The skirt of a waiter robot is two 3 mm plastic halves that meet at its left and right sides; a rib behind each seam, 300 a year, joins them and ties them to the chassis against knocks of 40 N. Outside, the skirt's radius is 218 mm at 31 mm above the floor, 245 at 85, 259 at 155, 261 at 235, 250 at 318, 228 at 400 and 198 at 505. Two chassis flanges face forward, 12.5 mm behind the seam, each with an M4 nut and, 12 mm below it, a 4.2 mm dowel hole: the nuts are 234 mm out at 224 mm height and 206 mm out at 367. The lower dowel hole is an upright slot. Between 100 and 108 mm height the floor plate comes out to 234 mm, and a rubber trim fills the skirt's lowest 4 mm, up to 33.

The rib must follow a curve one way and be flat the other, so it is routed from 25 mm ABS sheet. That thickness takes a row of screws 7.5 mm to each side of the seam, and brings the rear face to the flanges.

It runs from 40 to 455 mm height as a band about 10 mm deep, slim enough to pass the floor plate. Its outer edge stays 0.2 mm inside the skirt. The curve is taken at the rib's front face, where the round skirt comes closest, so the skirt can't ride on its corners.

Six M3 inserts, at 90, 260 and 435 mm, take flush screws from outside. Two lugs 28 mm wide reach in to the flanges. Each has a 4 mm dowel pressed in, which does the locating, and a loose 6 mm hole for an M4 screw, which only clamps. One jig drills the inserts' holes and reams the dowels', so the skirt lands where the chassis puts it.

CAD program (build123d, mm):

```python
"""Skirt rib."""

import functools
import math
from bisect import bisect
from itertools import accumulate
from build123d import *

HIGH = (Align.CENTER, Align.CENTER, Align.MAX)
SIDES = (1, -1)  # the robot's own left (+x), then its right
FRONT, REAR = -1, 1


def about(middle, points):
    return [(middle[0] + x, middle[1] + y) for x, y in points]


WALL = 3
THIN_WALL = 2.5
LEAN = 2  # draft at the torso's sides, in degrees
SKIRT_PROFILE = [(198, 0), (218, 31), (245, 85), (259, 155), (261, 235), (250, 318), (228, 400), (198, 505), (189, 540)]  # radius, height
LAP_ROWS = {FRONT: [(436, 212, 214, 2, 2), (463, 204, 206, 2, 2), (505, 192.5, 193.5, 2, 2)], REAR: [(436, 212, 212, 2, 2), (463, 204, 204, 2, 2), (505, 192.5, 192.5, 2, 2)]}  # 2.5 clear inside the skirt's top
HIP_ROWS = [(594, 171, 167, 2.1, 2.1), (660, 156, 144, 2.4, 2.1), (720, 145, 127, 2.6, 2.2)]
CHEST_ROWS = [(790, 141, 117, 2.6, 2.3), (868, 143, 117, 2.5, 2.5), (978, 155, 126, 2.5, 3), (1050, 163, 131, 2.6, 3.5), (1120, 168, 119, 2.7, 4), (1160, 169, 99, 2.8, 4)]
BACK_ROWS = [(790, 141, 115, 2.8, 2.3), (868, 143, 112, 3.2, 2.6), (978, 155, 112, 3.8, 3.2), (1050, 163, 112, 3.8, 3.6), (1120, 168, 107, 3.4, 4), (1160, 169, 95, 3, 4)]
NECK_ROWS = [(1182, 166, 84, 2.8, 3.6), (1196, 150, 76, 2.6, 3), (1207, 122, 71, 2.3, 2.4), (1222, 87, 68, 2.1, 2.1), (1238, 70, 66.5, 2, 2), (1260, 66, 66, 2, 2), (1274, 63, 63, 2, 2), (1292, 55, 55, 2, 2)]
TORSO_ROWS = {FRONT: LAP_ROWS[FRONT] + HIP_ROWS + CHEST_ROWS + NECK_ROWS, REAR: LAP_ROWS[REAR] + HIP_ROWS + BACK_ROWS + NECK_ROWS}
HEAD_PROFILE = [(22, 1258), (57, 1276), (93, 1309), (118, 1355), (128, 1415), (122, 1460), (103, 1496), (70, 1527), (36, 1544), (0, 1550)]  # radius, height
HEAD_DRAFT = 7  # each half's axis lies this far past the parting
RIB_T, RIB_DEEP, RIB_GAP, RIB_SCREW_Y, RIB_INSERT = 25, 10, 0.2, 7.5, (3, 6)
RIB_ZS = {"Skirt rib": (40, 455), "Torso rib": (470, 1060), "Neck rib": (1195, 1268), "Crown rib": (1470, 1550)}
SKIRT_SCREW_ZS, TORSO_SCREW_ZS, CROWN_SCREW_ZS = (90, 260, 435), (530, 660, 780, 1212), (1515,)
RIB_LUG_W = 28
RIB_LUG_R = 6
RIB_LUG_DROP = 30
RIB_LUG_HOLE = 6
RIB_LUG_SPREAD = 6
BASE_Z = 100
BASE_T = 8
BASE_TOP = BASE_Z + BASE_T
PILLAR_L = 140
DECK_T = 3
LOWER_DECK_Z = BASE_TOP + PILLAR_L
UPPER_DECK_Z = LOWER_DECK_Z + DECK_T + PILLAR_L
HIP_Z, WAIST_Z, CHEST_Z = 600, 845, 1080
OUTRIGGERS = {LOWER_DECK_Z: 234, UPPER_DECK_Z: 206, HIP_Z: 144, WAIST_Z: 118, CHEST_Z: 128}  # each deck's and plate's level, and how far out it holds the ribs
RIB_DATUMS, RIB_SLOTS = (UPPER_DECK_Z, CHEST_Z), (LOWER_DECK_Z, HIP_Z)  # a rib's upper dowel sits in a hole, its lower one in an upright slot
DOWEL_D = 4
DOWEL_SEAT = DOWEL_D - 0.03


@functools.cache
def smooth(profile):
    """The curve through a (radius, height) profile; one that ends on the axis is level there."""
    if profile[-1][0]:
        return Edge.make_spline([Vector(p) for p in profile])
    return Edge.make_spline([Vector(p) for p in (*profile, *((-r, z) for r, z in profile[-2::-1]))]).trim(0, 0.5)


def under(curve, t, depth):
    return curve @ t + Vector(0, 0, 1).cross(curve % t) * depth


def turned(profile, depth):
    """The solid that a profile sweeps about Z, depth under its skin."""
    curve, steps = smooth(tuple(profile)), 24
    points = [tuple(under(curve, k / steps, depth))[:2] for k in range(steps + 1)]
    first, last = points[0], (points[-1][0] if profile[-1][0] else 0, points[-1][1])
    skin = Edge.make_spline([Vector(p) for p in (*points[:-1], last)], [curve % 0, curve % 1], parameters=[k / steps for k in range(steps + 1)])
    with BuildPart() as solid:
        with BuildSketch(Plane.XZ):
            with BuildLine():
                add(skin)
                Polyline(*dict.fromkeys([last, (0, last[1]), (0, first[1]), first]))
            make_face()
        revolve(axis=Axis.Z)
    return solid.part


@functools.cache
def bell(depth):
    return turned(SKIRT_PROFILE, depth)


@functools.cache
def egg(side, depth):
    return turned(HEAD_PROFILE, depth).moved(Pos(0, -side * HEAD_DRAFT, 0) * Rot(0, 0, -side * 90))


def even(rows, count=50):
    """Rows at even steps, on curves that pass through the given ones and never overshoot them."""
    steps = [math.hypot(b[0] - a[0], b[1] - a[1]) ** 0.6 for a, b in zip(rows, rows[1:])]
    rates = [[(v - u) / h for u, v in zip(a, b)] for a, b, h in zip(rows, rows[1:], steps)]
    slopes = [rates[0], *([2 * p * q / (p + q) if p * q > 0 else 0 for p, q in zip(a, b)] for a, b in zip(rates, rates[1:])), rates[-1]]
    run, out = [0, *accumulate(steps)], []
    for i in range(count):
        s = i * run[-1] / (count - 1)
        k = min(bisect(run, s), len(steps)) - 1
        t, h = (s - run[k]) / steps[k], steps[k]
        out.append([(1 + 2 * t) * (1 - t) ** 2 * a + t * (1 - t) ** 2 * h * p + t * t * (3 - 2 * t) * b + t * t * (t - 1) * h * q for a, b, p, q in zip(rows[k], rows[k + 1], slopes[k], slopes[k + 1])])
    return out


def girth(z, half, deep, across, along, side, count=10):
    """Points round the front or rear half of one torso row. They lean in by the draft, and run on past the parting."""
    lean, past = math.tan(math.radians(LEAN)), 8
    arc = [(math.cos(t) ** (2 / across), math.sin(t) ** (2 / along)) for t in (k * math.pi / 400 for k in range(200))]
    fine = [(half + past * lean, -past), *(((half - lean * deep * v * (1 - v)) * u, deep * v) for u, v in arc), (0, deep)]
    run = [0, *accumulate(map(math.dist, fine, fine[1:]))]
    spots = [(bisect(run, s := run[-1] * k / count) - 1, s) for k in range(count)]
    quarter = [[a + (b - a) * (s - run[i]) / (run[i + 1] - run[i]) for a, b in zip(fine[i], fine[i + 1])] for i, s in spots]
    return [Vector(way * x, side * y, z) for way, points in ((1, quarter + fine[-1:]), (-1, quarter[::-1])) for x, y in points]


@functools.cache
def trunk(side, depth):
    """The front or rear half of the torso as a solid, depth under its skin."""
    rows, wires = [girth(*row, side) for row in even(TORSO_ROWS[side])], []
    for i, row in enumerate(rows):
        below, above, last = rows[max(i - 1, 0)], rows[min(i + 1, len(rows) - 1)], len(row) - 1
        outward = [(row[min(k + 1, last)] - row[max(k - 1, 0)]).cross(above[k] - below[k]).normalized() * side for k in range(last + 1)]
        points = [p - way * depth for p, way in zip(row, outward)]
        if i in (0, len(rows) - 1):
            points = [Vector(p.X, p.Y, points[0].Z) for p in points]
        wires.append(Wire([Edge.make_spline(points, parameters=list(range(last + 1))), Edge.make_line(points[-1], points[0])]))
    return Solid.make_loft(wires)


def seam_curve(inside, heights, start=0):
    """The line on a shell's inside that a rib's front edge follows, between two heights and from x = start outward. It runs upward on the robot's left."""
    plane = Plane.XZ.offset(RIB_T / 2)
    cut = plane.to_local_coords(section(inside, plane))
    with BuildSketch() as window:
        with Locations((start, heights[0])):
            Rectangle(600, heights[1] - heights[0], align=(Align.MIN, Align.MIN))
        add(cut, mode=Mode.INTERSECT)
    curve = window.edges().filter_by(GeomType.BSPLINE)[0]
    return curve if (curve % 0).Y > 0 and (curve @ 0).X > 0 else curve.reversed()


def band(curve, deep, count):
    """A rib's plan, from just inside a curve to deep under it, each edge in so many arcs."""
    sides = [[under(curve, k / (2 * count), depth) for k in range(2 * count + 1)] for depth in (RIB_GAP, deep)]
    with BuildSketch() as shape:
        with BuildLine():
            for points in sides:
                for k in range(0, 2 * count, 2):
                    ThreePointArc(*points[k:k + 3])
            for end in (0, -1):
                Line(sides[0][end], sides[1][end])
        make_face()
    return shape.sketch


def bore(places, d, depth, over=1):
    """Holes in the piece that is being built, down the Z of each place, from a little over it."""
    with Locations(*[place * Pos(0, 0, over) for place in places]):
        Cylinder(d / 2, depth + 2 * over, align=HIGH, mode=Mode.SUBTRACT)


FORWARD = Rot(90, 0, 0)


def seam_seats(inside, heights):
    """For the front and the rear half: where it is screwed to its ribs, on its inner face, Z outward."""
    hits = [max(inside.find_intersection_points(Axis((0, -RIB_SCREW_Y, z), (1, 0, 0))), key=lambda hit: hit[0].X) for z in heights]
    return {side: [Location(Plane((s * p.X, side * RIB_SCREW_Y, p.Z), z_dir=(s * way.X, -side * way.Y, way.Z))) for s in SIDES for p, way in hits] for side in (FRONT, REAR)}


def on_rib(name, places, hands=SIDES, sides=(FRONT, REAR)):
    """The numbers of those places that lie on the left or right rib of this name, and in the front or rear half."""
    low, high = RIB_ZS[name]
    return [n for n, (x, y, z) in enumerate((place.position for place in places), 1) if low < z < high and math.copysign(1, x) in hands and math.copysign(1, y) in sides]


SKIRT_SEATS, TORSO_SEATS, CROWN_SEATS = seam_seats(bell(WALL), SKIRT_SCREW_ZS), seam_seats(trunk(FRONT, WALL), TORSO_SCREW_ZS), seam_seats(egg(FRONT, THIN_WALL), CROWN_SCREW_ZS)
SEAM_WALLS = [(place, wall) for seats, wall in ((SKIRT_SEATS, WALL), (TORSO_SEATS, WALL), (CROWN_SEATS, THIN_WALL)) for place in seats[FRONT] + seats[REAR]]
RIB_INSERTS = [place for place, wall in SEAM_WALLS]  # each stands up to the shell's inner face
RIB_LUGS = [(x, level - RIB_LUG_DROP) for level, x in OUTRIGGERS.items()]
RIB_BOLTS = about((0, RIB_LUG_SPREAD), RIB_LUGS)
RIB_PINS = [(x, z - RIB_LUG_SPREAD) for level, (x, z) in zip(OUTRIGGERS, RIB_LUGS) if level in RIB_DATUMS + RIB_SLOTS]


def along_rib(name, points):
    """Those (x, z) that lie at the height of this rib."""
    return [(x, z) for x, z in points if RIB_ZS[name][0] < z < RIB_ZS[name][1]]


def rib_holes(name, points):
    """The same, as places on the left rib's front face."""
    return [Pos(x, -RIB_T / 2, z) * FORWARD for x, z in along_rib(name, points)]


def rib_seats(name):
    """The inserts of the left rib, or of the one over the crown."""
    return [RIB_INSERTS[n - 1] for n in on_rib(name, RIB_INSERTS, SIDES if name == "Crown rib" else (1,))]


name = "Skirt rib"
inside = bell(WALL)
count = 14
start = 0

curve, lugs, reach = seam_curve(inside, RIB_ZS[name], start), along_rib(name, RIB_LUGS), 50
strip_plan, room = band(curve, RIB_DEEP, count), band(curve, reach, count) if lugs else None
with BuildPart() as piece:
    with BuildSketch(Plane.XZ):
        if lugs:
            with Locations(*about((reach / 2, 0), lugs)):
                SlotCenterToCenter(reach, RIB_LUG_W)
            add(room, mode=Mode.INTERSECT)
        add(strip_plan)
        for x, z in lugs:
            fillet(vertices().filter_by(lambda v: v.X > x + 1 and abs(abs(v.Y - z) - RIB_LUG_W / 2) < 0.001), RIB_LUG_R)
    extrude(amount=RIB_T / 2, both=True)
    if lugs:
        bore(rib_holes(name, RIB_BOLTS), RIB_LUG_HOLE, RIB_T)
        bore(rib_holes(name, RIB_PINS), DOWEL_SEAT, RIB_T)
    bore(rib_seats(name), RIB_INSERT[0] + 1, RIB_DEEP + 2)

result = piece.part
```
